Where a drone's arm folds, its tube is open and rain gets in. This part stops that water inside the tube, so that it reaches neither the motor pod nor the centre frame. The leads must pass through it. 240 are needed a year.

Datum: the tube's axis, angles from the horizontal.
- Tube bore: 45 mm.
- Four power leads, 6.5 mm, at radius 11 mm, at 45, 135, 225 and 315°.
- One signal lead, 4 mm, at radius 12 mm, at 90°.
- In half of the places, one sensor lead, 1.5 mm, at radius 21.5 mm, at 70°.
- The leads move a little when the arm folds, and must not chafe.
- Temperature -30 to +60 °C.

The leads flex against it, so it is soft: a 5 mm disc of EPDM, which stays supple in the cold and stands weather. It has the same outline through its thickness and is laser-cut from sheet, with no mould.

The disc is as wide as the tube's bore, and its holes are as wide as their leads. It is bonded to both, and the glue makes the seal. The web between the signal lead and its neighbours is 3.6 mm.

A closed hole for the sensor lead would leave only 0.25 mm of rubber at the rim. It gets an open notch instead, which is filled with glue, with or without a lead. One shape therefore serves all places.

CAD program (CadQuery, mm):

```python
"""Cable bung."""

import math
import cadquery as cq

TUBE_BORE = 45
POWER_D, SIGNAL_D, SENSOR_D, BUNG_T = 6.5, 4, 1.5, 5  # an arm's leads, and the bungs round them
POWER_LANE, SIGNAL_LANE, SENSOR_LANE = 11, (12, 90), (21.5, 70)  # radius and bearing in the tube


def sin(degrees):
    return math.sin(math.radians(degrees))


def cos(degrees):
    return math.cos(math.radians(degrees))


def polar(r, degrees):
    return r * cos(degrees), r * sin(degrees)


bung = (
    cq.Workplane("XY")
    .circle(TUBE_BORE / 2)
    .polarArray(POWER_LANE, 45, 360, 4)
    .circle(POWER_D / 2)
    .pushPoints([polar(*SIGNAL_LANE)])
    .circle(SIGNAL_D / 2)
    .extrude(BUNG_T)
)

# a notch for the latch sensor's lead, filled with the glue
notch = (
    cq.Workplane("XY")
    .pushPoints([polar(TUBE_BORE / 2, SENSOR_LANE[1])])
    .slot2D(TUBE_BORE - 2 * SENSOR_LANE[0] + SENSOR_D, SENSOR_D, SENSOR_LANE[1])
    .extrude(BUNG_T)
)

result = bung.cut(notch)
```
